This panel closes the front of a sander's electrics and holds its controls. All positions are from its middle, seen from the front. The iron housing has an opening 98 mm wide, from 60 below to 56 above, and M3 threads 9 mm deep at 41 mm each side, 65 up, and on the centre line, 69 down. You have 120 x 160 mm of flat face.

It carries, top to bottom: a speed display 35 up, on a 72 x 34 mm board with screw holes 31 mm to each side and digits standing 8 mm off it, behind a smoked window of 54 x 24 x 1 mm; a potentiometer 1 up, with a 10 mm threaded bush; and a snap-in switch 42 down, body 49.6 x 25.6 mm, whose latches grip a 2.5 mm wall.

Mains parts sit right behind. Dust, 40 C rooms, fingers pressing buttons. 20,000 a year.

With mains behind it, the panel is moulded in flame-retardant ABS (V0). The switch's latches settle the wall at 2.5 mm, and the rest of the shell follows, except under the side bands.

The rim measures 113 x 154 mm, so it overlaps the opening on every side and takes in the three screws. These sit in wells that let an M3 x 16 reach 8 mm into the housing.

The controls lie in a field sunk 1 mm below the face. It has a 48 x 18 mm opening for the display, 3 mm smaller all round than the window glued behind it; a 10.2 mm hole for the bush; and a 50 x 26 mm cutout for the switch.

Two posts carry the display board. Their length puts the digits 0.3 mm behind the window, so they read clearly without touching it. Recessed bands with slanting ribs fill the sides of the face. They are only 0.5 mm deep, which leaves 2 mm of the 2.5 mm wall. Bands 1.3 mm deep would stand out more but leave 1.2 mm, which is too thin and uneven for a cover over mains. A V0 rating holds only down to the thickness it was given for, so the ABS must have it at 2 mm.

The part in CadQuery (millimetres):

```python
"""Control panel."""

import cadquery as cq

panel_width = 111
panel_height = 152
panel_depth = 12
shell_wall = 2.5
field_half, field_low, field_high, field_depth = 28.5, -60, 50, 1
panel_holes = [(-41, 65), (41, 65), (0, -69)]
window_y = 35
window_size = (48, 18)
dial_y = 1
switch_y = -42
switch_cutout = (50, 26)
display_holes = [(-31, 0), (31, 0)]
display_z = 0.2


def outline(points):
    """A polygon sketch; the third number rounds that corner."""
    corners = [p[:2] for p in points]
    sketch = cq.Sketch().polygon(corners + corners[:1])
    for x, y, r in points:
        sketch = sketch.reset().vertices(cq.selectors.NearestToPointSelector((x, y, 0))).fillet(r)
    return sketch.reset()


def patch(width, height, r):
    """A rectangle sketch with rounded corners."""
    return cq.Sketch().rect(width, height).vertices().fillet(r).reset()


def posts(d, z0, z1, spots, draft=0):
    """Round bosses or holes, d across at z0 and narrowing by the draft toward z1."""
    return cq.Workplane(origin=(0, 0, z0)).pushPoints(spots).circle(d / 2).extrude(z1 - z0, taper=draft)


def body(inset):
    x, y, depth = panel_width / 2 - inset, panel_height / 2 - inset, panel_depth - inset
    waist = [
        (x - 0.5, y - 0.5, 7 - inset),
        (x - 0.5, 49 + inset, 1),
        (x - 11, 49 + inset, 2),
        (x - 11, -36 - inset, 2),
        (x - 0.5, -46 - inset, 2),
        (x - 0.5, 0.5 - y, 5 - inset),
    ]
    base = cq.Workplane().placeSketch(patch(2 * x + 2, 2 * y + 2, 7 - inset)).extrude(5 - inset, taper=3)
    upper = (
        cq.Workplane()
        .placeSketch(outline([(-px, py, r) for px, py, r in waist] + waist[::-1]))
        .extrude(depth + field_depth, taper=3)
    )
    # the controls lie in a sunk field
    field = (
        cq.Workplane(origin=(0, (field_low + field_high) / 2, depth + field_depth))
        .placeSketch(patch(2 * (field_half + inset), field_high - field_low + 2 * inset, 1.5 + inset))
        .extrude(-field_depth, taper=5)
    )
    return base.union(upper).cut(field)


inner, face = panel_depth - shell_wall, panel_depth + field_depth
panel = body(0).cut(body(shell_wall))

# sunk side bands, parted by slanting ribs
bands = cq.Workplane(origin=(0, 0, face))
for side in (-1, 1):
    for top in (44, 27, 8, -12):
        drop = 0 if top == 44 else 4
        extra = 6 if top < 0 else 0
        bands = bands.polyline(
            [
                (side * 31, top),
                (side * 46, top - drop),
                (side * 46, top - 19 - extra),
                (side * 31, top - 15 - extra),
            ]
        ).close()
panel = panel.cut(bands.extrude(-0.5, taper=10))  # leaves 2 mm of wall over the mains parts

panel = (
    panel.union(posts(11, face - 1, inner - 4, panel_holes, 1))
    .union(posts(8, inner - 4, 0, panel_holes, 1))
    .cut(posts(7, face, panel_depth - 4, panel_holes, 1))
    .cut(posts(3.4, panel_depth, 0, panel_holes))
)

window = (
    cq.Workplane(origin=(0, window_y, inner))
    .rect(*window_size)
    .extrude(shell_wall)
    .edges("|Z")
    .fillet(1)
)
switch = cq.Workplane(origin=(0, switch_y, inner)).rect(*switch_cutout).extrude(shell_wall)
dial = posts(10.2, panel_depth, inner, [(0, dial_y)])
panel = panel.cut(window).cut(switch).cut(dial)

display_posts = [(x, window_y + y) for x, y in display_holes]
panel = panel.union(posts(6.5, inner + field_depth, display_z, display_posts, 1)).cut(
    posts(2.3, display_z, inner, display_posts)
)

result = panel
```
